The satellite receiver of a drone, with its compass, rides on a folding mast. This part is the mast's long member. Datum: the fold's pivot, heights up the mast.

- Lower end: a socket of 5.05 mm, from 5 to 29 mm above the pivot.
- Upper end: a cup with a 5.05 mm socket, 8 mm deep. The receiver's underside lies 7 mm above the socket's floor.
- That underside must stand 120 to 170 mm above the pivot.
- The compass must keep its heading: no turning at either end, ever.
- A customer may pull the receiver sideways with 20 N, about 153 mm above the pivot.
- Nothing magnetic in the member itself. One a machine, 120 a year.

At the lower socket's mouth, 20 N on a lever of 124 mm bends the rod with 2.5 N·m. Tube of 5 mm with a 1 mm wall has a section modulus of 10.7 mm³, so it bears 232 MPa. 7075 yields at about 480, and it isn't magnetic.

Cut to 134 mm, the rod puts the receiver's underside 5 + 134 + 7 = 146 mm above the pivot, in the middle of the range.

Friction or glue alone could let the compass creep round. Each end therefore has a 1.5 mm cross hole, 4 mm in, for a pin. Both are drilled in one jig, so they are parallel and set the heading without adjustment. They lie inside the sockets, away from the section that bends most.

Sawing and drilling drawn tube is all the work there is.

CAD program (OpenSCAD, mm):

```openscad
// Mast rod. Pinned at both ends, so that the compass looks ahead.
// Its origin is at its lower end, 5 mm above the fold's pivot; z runs up the mast.

$fn = 96;

MAST_ROD = 134;
ROD_D = 5;
ROD_WALL = 1;
ROD_PIN_D = 1.5;
ROD_PIN_IN = 4;
eps = 0.01;

module tube(d, bore, length) {
    difference() {
        cylinder(d = d, h = length);
        translate([0, 0, -eps])
            cylinder(d = bore, h = length + 2 * eps);
    }
}

ROD_PINS = [ROD_PIN_IN, MAST_ROD - ROD_PIN_IN];

difference() {
    tube(ROD_D, ROD_D - 2 * ROD_WALL, MAST_ROD);
    for (z = ROD_PINS)
        translate([-ROD_D, 0, z])
            rotate([0, 90, 0])
                cylinder(d = ROD_PIN_D, h = 2 * ROD_D);
}
```
